Lift-out filter basket of a pool cleaner. It holds 2 litres or more and keeps in grains of 200 µm.

Datum: x from the centre line, y forward from the machine's centre, z from the pool floor.
- It stands on a floor at z 27, between guides at x ±131.3 and y 58.7.
- Water rises through a duct, x ±115, y 101 to 125. The duct's rim slopes from z 100 at y 98 toward 140 at y 153.
- The hull's front wall is at y 132 below z 100, and at 161 above 132.
- A separate filter panel closes the side toward the pump at y 65.5. It has two 24 wide tongues at x ±70, and spring bolts 12 high at z 253.
- A translucent lid snaps on at z 211 to 216 in front (x 0, ±89) and 269 to 272 behind (x ±45). Dirt should show through it. A rib under the lid, round x ±106 and y 68 to 141, shuts on the basket's roof with 0.1 of play, so that no grains pass there.
- Lifting pins, 6 across, at y 106, z 243, 20 N each.
- A soft inlet flap buttons in at z 149, x 0, ±50 and ±100.
- 40,000 a year.

The side toward the pump is closed by another part, so the basket can be a box open on that side. One large core then forms the whole inside, and the walls taper 0.6° toward the front. It is injection moulded in ABS, 2.5 thick, which also lets filter mesh be welded in.

The box is 262 wide and 94 deep. Its lower part is a narrow pocket behind the duct. Above that a sloping step lies on the duct's rim, with an inlet of 220 × 19, and the upper part reaches forward to y 153. That gives about 3.2 litres.

Windows in the front and side walls add filter area. The roof is an arc with a window of 210 × 56 under the lid, through which the dirt shows.

Five barbs take the lid. Small bosses thicken the walls at the lifting pins. Slots in the floor and the side walls take the panel's tongues and bolts, and five holes in the front wall take the flap.

CAD program (CadQuery, mm):

```python
"""Basket. Its front points to -y, so the brief's y has the opposite sign here."""

import math
import cadquery as cq

WALL = 2.5
DRAFT = 0.6
COVE = WALL / 2
FLOOR = 27
STUD_D = 3.6
BASKET_X, BASKET_BACK, BASKET_FRONT, POCKET_Y, STEP_Z = 131, -59, -153, -98, (100, 140)
ROOF_R, ROOF_Z, ROOF_WINDOW = 222.2, 57.4, (105, -84, -140)
SIDE_WINDOWS = [[(-77, 150), (-143, 150), (-143, 206), (-134, 215), (-77, 215)], [(-77, 48), (-90, 48), (-90, 106), (-133, 138), (-77, 138)]]
FRONT_WINDOW, INTAKE, BASKET_GATE = (4, 118, 160, 200), (110, -104, -123), 203.5
FLAP_STUDS = (-100, -50, 0, 50, 100)
FLAP_STUD_Z = 149
CLIPS, CLIP_W, CLIP_Z, BACK_CLIPS, BACK_CLIP_Z, BARB = (-89, 0, 89), 13, (211, 216), (-45, 45), (269.4, 272), 0.7
BAIL_IN = 135.5
BAIL_PIVOT = (-106, 243)
BAIL_PIN_D = 6
EAR_X = BAIL_IN + 1.8
BAIL_BOSS = EAR_X - 3.2
PANEL_Y = -65.5
STRIP_W = 5
TONGUES = (-70, 70)
TONGUE_W = 24
CATCH_Z = 253
CATCH_H = 12
FAR = 400


def slope(degrees=DRAFT):
    return math.tan(math.radians(degrees))


def brick(x0, x1, y0, y1, z0, z1):
    return cq.Workplane("XY").box(x1 - x0, y1 - y0, z1 - z0, centered=False).translate((x0, y0, z0))


def across(points, x0, x1):
    """A (y, z) outline drawn along x."""
    return cq.Workplane("YZ", origin=(x0, 0, 0)).polyline(points).close().extrude(x1 - x0)


def step_height(y):
    """The underside of a basket's sloping step, where its riser meets it."""
    return STEP_Z[0] + (STEP_Z[1] - STEP_Z[0]) * (y - POCKET_Y) / (BASKET_FRONT - POCKET_Y)


def basket_side(y, depth=0):
    """Half the basket's width there."""
    return BASKET_X - depth - (BASKET_BACK - y) * slope()


def basket_body(depth):
    """The basket's outer body, or the room that lies depth inside it and is open at the back."""
    back, rise = BASKET_BACK + 2 * depth, depth * math.hypot(1, (STEP_Z[1] - STEP_Z[0]) / (BASKET_FRONT - POCKET_Y))
    pocket, front = POCKET_Y + depth, BASKET_FRONT + depth
    roof = [(y, ROOF_Z + math.sqrt((ROOF_R - depth) ** 2 - y**2)) for y in (front, (front + back) / 2, back)]
    side = [(y, FLOOR + depth + (BASKET_BACK - y) * slope()) for y in (back, pocket)] + [(y, step_height(y) + rise) for y in (pocket, front)] + [roof[0]]
    plan = [(s * basket_side(y, depth), y) for s, y in ((1, 0), (1, -200), (-1, -200), (-1, 0))]
    return (
        cq.Workplane("YZ", origin=(-FAR, 0, 0))
        .polyline(side)
        .threePointArc(roof[1], roof[2])
        .close()
        .extrude(2 * FAR)
        .intersect(cq.Workplane("XY").polyline(plan).close().extrude(300))
        .edges("not >Y")
        .fillet(COVE + (WALL - depth) / 2)
    )


def basket_side_holes():
    """The mesh windows, the catch's hole and the bore of the bail's pin in the +x side, from outside to just past the wall."""
    bolt = brick(126, FAR, PANEL_Y - 0.1, PANEL_Y + 3, CATCH_Z - CATCH_H / 2 - 0.3, CATCH_Z + CATCH_H / 2 + 0.3)
    bore = cq.Workplane("YZ", origin=(126, *BAIL_PIVOT)).circle((BAIL_PIN_D + 0.06) / 2).extrude(FAR - 126)
    return [*(across(window, 126, FAR).edges("|X").fillet(3) for window in SIDE_WINDOWS), bolt, bore]


def basket_roof_hole():
    x, back, front = ROOF_WINDOW
    return brick(-x, x, front, back, 200, FAR).edges("|Z").fillet(3)


def basket_floor_holes():
    """The intake in the step, and the slots for the panel's tongues."""
    x, back, front = INTAKE
    intake = brick(-x, x, front, back, 0, 140).edges("|Z").fillet(4)
    return [intake, *(brick(at - TONGUE_W / 2 - 0.3, at + TONGUE_W / 2 + 0.3, PANEL_Y - 0.4, PANEL_Y + WALL + 0.4, 0, FLOOR + WALL + 1) for at in TONGUES)]


def make_basket():
    (x0, x1, z0, z1), tip = FRONT_WINDOW, BASKET_FRONT - 0.42 - BARB
    barbs = [across([(BASKET_FRONT + 1, CLIP_Z[0]), (tip, CLIP_Z[0]), (tip, CLIP_Z[0] + 2), (BASKET_FRONT, CLIP_Z[1]), (BASKET_FRONT + 1, CLIP_Z[1])], x - CLIP_W / 2, x + CLIP_W / 2) for x in CLIPS]
    tip = BASKET_BACK + 0.52 + BARB
    barbs += [across([(BASKET_BACK - 1, BACK_CLIP_Z[0]), (tip, BACK_CLIP_Z[0]), (tip, BACK_CLIP_Z[0] + 0.6), (BASKET_BACK - 1, BACK_CLIP_Z[1] - 0.8)], x - CLIP_W / 2, x + CLIP_W / 2) for x in BACK_CLIPS]
    stop = (
        cq.Workplane("ZX", origin=(0, -100, 0))
        .center((256 + 275) / 2, (113 + 115) / 2)
        .rect(275 - 256, 115 - 113)
        .extrude(100 - (STRIP_W + 0.1 - PANEL_Y), taper=DRAFT)
    )
    room = basket_body(WALL).cut(stop).cut(stop.mirror("YZ"))
    basket = basket_body(0).cut(room)

    # the gate's pad
    basket = basket.union(cq.Workplane("XZ", origin=(0, BASKET_FRONT + 1, BASKET_GATE)).circle(5 / 2).extrude(1 + 0.42 + BARB))
    for barb in barbs:
        basket = basket.union(barb)
    height = BAIL_BOSS - 129
    boss = cq.Workplane(obj=cq.Solid.makeCone(11 / 2, 11 / 2 - height * slope(), height, cq.Vector(129, *BAIL_PIVOT), cq.Vector(1, 0, 0)))
    basket = basket.union(boss).union(boss.mirror("YZ"))

    front_window = brick(x0, x1, BASKET_FRONT - 1, BASKET_FRONT + 3, z0, z1).edges("|Y").fillet(3)
    for hole in [*basket_side_holes(), front_window]:
        basket = basket.cut(hole).cut(hole.mirror("YZ"))
    for hole in [basket_roof_hole(), *basket_floor_holes()]:
        basket = basket.cut(hole)
    studs = (
        cq.Workplane("XZ", origin=(0, BASKET_FRONT + 3, FLAP_STUD_Z))
        .pushPoints([(x, 0) for x in FLAP_STUDS])
        .circle((STUD_D + 0.1) / 2)
        .extrude(4)
    )
    return basket.cut(studs)


result = make_basket()
```
